Our drone's clockwise rotor blade is too thick to mould well at once, so it gets a core that a second shot then covers. Design that core.

The finished blade is glass-filled nylon. Distances run from its bolt:
- Root: 44 mm round and 12 mm thick, with a 14.2 mm eye that sits on a pin in the second mould.
- Thickness: 12 mm at 85 mm, 10 at 195, 7.2 at 400, 5 at 520, 2 at the tip, 644 mm out.
- Chord: 66 mm at 85 mm, 100 at 195, 77 at 400.
- Pitch: 15 degrees at 135 mm, falling to 6. The tip is moulded 45 mm above the root.

The core must stay centred while melt flows round it, and must bond, because the blade pulls on its bolt with 4 kN at 2,100 rpm. Outdoors, wet with pesticide. 80,000 a year.

Cooling time grows with the square of thickness, and a solid 12 mm section would also sink and void. I make the core 45% of the blade's thickness, 5.4 mm at most. That leaves about 3.3 mm for the second shot on each face.

It is moulded in the same PA6-GF30 as the cover, so the two shrink alike and can fuse. For that the core must go into the second mould dry and heated to about 170 °C: melt at 280 °C then meets it at about 225 °C, above the nylon's melting point of 220. On a core at 80 °C they would meet at only 180, and bond poorly. It follows the blade's twist and rise, and stays back from both edges. The root is 38 mm across, 3 mm inside the blade's own rim.

The core ends 490 mm out. Beyond that the blade is under 6 mm thick and can be filled in one shot. No part of the core is thinner than 1.4 mm, so that it fills.

The 14.2 mm eye locates it on the second mould's pin. At 195, 285 and 400 mm, a 3.2 mm pip on each face reaches the blade's surface, and keeps the long, thin core from being pushed against one wall.

Those alone would not hold the core in height near the bolt: its root could slide 3.3 mm either way along the pin, with the first pips 195 mm out. So each face has three more 3.2 mm pips round the eye, 13 mm from the bolt's axis, and one at 85 mm, all reaching the blade's surface.

The model, in build123d:

```python
"""Blade spar CW."""

from functools import cache
from math import radians, tan
from build123d import *

def both(v):
    return v, -v


CENTRE = [(0, 0)]
ROTOR_D = 1372
BLADE_BOLT_R = 42
BLADE_ROOT_D = 44
BLADE_ROOT_T = 12
BLADE_RISE = 45
BLADE_CAMBER = 0.035
BLADE_LENGTH = ROTOR_D / 2 - BLADE_BOLT_R  # moulded with the rise that thrust gives it
BLADE_ROWS = [(22, 40, 20, 0, 11.6, 8), (45, 44, 21, 4, 11.8, 5), (85, 66, 27, 12, 12, 2), (135, 92, 35, 15, 11, 1.2), (195, 100, 37, 14, 10, 1),
              (285, 93, 34, 11, 9, 1), (400, 77, 28, 9, 7.2, 1), (520, 58, 21, 7, 5, 0.9), (605, 43, 13, 6, 3.2, 0.9), (BLADE_LENGTH, 28, 2, 6, 2, 0.9)]
AEROFOIL = [(0, 0), (0.03, 0.62), (0.1, 0.94), (0.2, 1), (0.35, 0.8), (0.55, 0.41), (0.78, 0.09), (1, 0)]  # along the chord, share of the thickness
SPAR_ROWS = [(0.08, 0.92), (0.06, 0.8), (0.04, 0.62), (0.03, 0.56), (0.03, 0.52), (0.03, 0.49), (0.05, 0.41), (0.08, 0.32), (0.1, 0.3), (0.1, 0.3)]  # its share of the chord
SPAR_SHARE, SPAR_EDGE, SPAR_RIM, SPAR_PIP, SPAR_LENGTH = 0.45, 1.4, 3, 3.2, 490  # of the thickness: the blade is too thick for one shot
BLADE_EYE = 14.2
EYE_PIPS = [(13, 0), (-6.5, 11.26), (-6.5, -11.26)]  # hold the root in height, which the straight eye can't
CUT = Mode.SUBTRACT
FACING_X = Plane.YZ  # sketch in y, z; height along +x


def boss(places, d, z0, z1, draft=0, mode=Mode.ADD, on=Plane.XY):
    """Round bosses, d across at z0; with draft they narrow toward z1."""
    tip = d / 2 - abs(z1 - z0) * tan(radians(draft))
    with Locations(*(on.location * Pos(x, y, (z0 + z1) / 2) for x, y in places)):
        if draft:
            Cone(*((d / 2, tip) if z1 > z0 else (tip, d / 2)), abs(z1 - z0), mode=mode)
        else:
            Cylinder(d / 2, abs(z1 - z0), mode=mode)


def bore(places, d, z0, z1, draft=0, on=Plane.XY):
    boss(places, d, z0, z1, draft, CUT, on)


def rounded_outline(corners, on=Plane.XY):
    """An outline whose corners are (x, y, radius)."""
    with BuildSketch(on) as sketch:
        Polygon(*(corner[:2] for corner in corners), align=None)
        for x, y, r in corners:
            if r:
                fillet(sketch.vertices().sort_by_distance((x, y, 0))[0], r)
    return sketch.sketch


def blade_section(x, chord, lead, pitch, thick, edge, start=0, end=1):
    """Upper and lower side of the aerofoil at x, each from the leading edge to the trailing edge."""
    rise, camber = BLADE_RISE * (x / BLADE_LENGTH) ** 2, BLADE_CAMBER * chord * min(pitch / 7, 1)
    along = [(start + s * (end - start), share) for s, share in AEROFOIL]
    return [[Vector(x, lead - s * chord, 4 * camber * s * (1 - s) + way * (edge + (thick - edge) * share) / 2 + rise + (lead - s * chord) * tan(radians(pitch)))
             for s, share in along] for way in (1, -1)]


def aerofoil_side(points):
    return Edge.make_spline(points, parameters=[0, 0.06, 0.14, 0.24, 0.38, 0.57, 0.79, 1])


def blade_form(rows, root_d, root_t):
    sections = [Face(Wire([aerofoil_side(top), Edge.make_line(top[-1], under[-1]), aerofoil_side(under), Edge.make_line(under[0], top[0])]))
                for top, under in (blade_section(*row) for row in rows)]
    r = root_d / 2
    with BuildPart() as form:
        extrude(rounded_outline([(-r, -r, r - 2), (r + 4, -r, 2), (r + 4, r, 2), (-r, r, r - 2)]), root_t / 2, both=True, taper=1.5)
        loft(sections)
    return form.part


@cache
def plain_spar():
    rows = [(*row[:4], max(SPAR_SHARE * row[4], SPAR_EDGE), SPAR_EDGE, *span) for row, span in zip(BLADE_ROWS, SPAR_ROWS)]
    with BuildPart() as spar:
        add(blade_form(rows, BLADE_ROOT_D - 2 * SPAR_RIM, SPAR_SHARE * BLADE_ROOT_T))
        split(bisect_by=FACING_X.offset(SPAR_LENGTH), keep=Keep.BOTTOM)
    return spar.part


@cache
def spar_with_pips():
    with BuildPart() as spar:
        add(plain_spar())
        for reach in both(BLADE_ROOT_T / 2):
            boss(EYE_PIPS, SPAR_PIP, reach / 10, reach, 3)
        for k in (2, 4, 5, 6):
            inner, here, outer = (blade_section(*row) for row in BLADE_ROWS[k - 1:k + 2])
            x, y, z = (here[0][3] + here[1][3]) / 2
            for n, reach in enumerate(both(BLADE_ROOT_T / 2 + 1)):
                boss([(x, y)], SPAR_PIP, z + reach / 10, z + reach, 3)
                out = (outer[n][3] - inner[n][3]).cross(here[n][2] - here[n][4]) * reach
                bore(CENTRE, 3 * SPAR_PIP, 0, BLADE_ROOT_T, on=Plane(here[n][3], z_dir=out))  # ends the pip flat on the blade's surface
    return spar.part


@cache
def make_blade_spar_ccw():
    """The first shot. Its eye places it on the mould's pin, and its pips hold it midway between the mould's walls."""
    with BuildPart() as spar:
        add(spar_with_pips())
        bore(CENTRE, BLADE_EYE, *both(BLADE_ROOT_T))
    return spar.part


piece = make_blade_spar_ccw()
about = Plane.XZ

with BuildPart() as mirrored:
    mirror(piece, about)

result = mirrored.part
```
